A soft lithium pouch cell hangs on edge beside a row of bare header pins. This part goes between them, so that no pin can be pressed into the pouch, and it carries the cell.

Sideways sizes are from the robot's middle plane, heights down from the cell's top edge.
- The pins' outer faces are at 7.9 mm, and they end 8.8 mm down. They stand 2.54 mm apart, from 11 mm behind the cell's front end to past its rear end. Their plastic strip reaches out to 8.9 mm and the board's edge to 9.0 mm.
- The supporting face is at 9.1 mm. It is 22 mm long, starts 16 mm down and runs past the cell's lower edge.
- The cell is 42 mm long, 25 mm high and 7.5 mm thick, and weighs 16 g. It overhangs the support at both ends, by 9 mm in front and 11 mm behind. Its rear 8 mm are the protection board under filament tape.
- Two cable ties go round the cell and the board, and draw the cell against this part.

Stay within the cell's outline. Yearly need: 3,000, for indoor use.

The pouch needs a soft backing over most of its face, while the support touches only a band at the bottom. A die-cut foam pad with adhesive on both faces does both jobs. It sticks to the support below and carries the cell across nearly its whole height.

It is 3 mm thick. The cell's face then lies at 12.1 mm, so 4.2 mm separate it from the pins, 3 mm of that being foam, less the little that the ties squeeze it. One pin, 41.5 mm behind the cell's front end, stands 1.5 mm past the pad's rear edge and has only air before it; it faces the protection board under its tape, not the pouch. The foam also keeps the pouch off the plastic strip, which stands only 0.2 mm from the pad.

The pad measures 38 x 24 mm against the cell's 42 x 25 mm. It sits flush with the cell's top edge, where the strip and pins are, and leaves 1 mm free at the bottom and 2 mm at each end. The corners are rounded by 0.5 mm.

The part in FreeCAD (millimetres):

```python
"""Cell pad, drawn flat: x runs along the cell and y up it, from the pad's middle; z = 0 is the face on the support."""

import FreeCAD as App
import Part
from FreeCAD import Vector

FOAM_T, FOAM_R = 3, 0.5
CELL_PAD = (38, 24, FOAM_T)  # length, height and thickness: 3 mm of foam between the pins and the pouch


def pad(length, width, thick):
    foam = Part.makeBox(length, width, thick, Vector(-length / 2, -width / 2, 0))
    corners = [
        e for e in foam.Edges
        if abs(e.Vertexes[0].Z - e.Vertexes[-1].Z) > thick / 2
    ]
    return foam.makeFillet(FOAM_R, corners)


result = pad(*CELL_PAD)
Part.show(result)
```
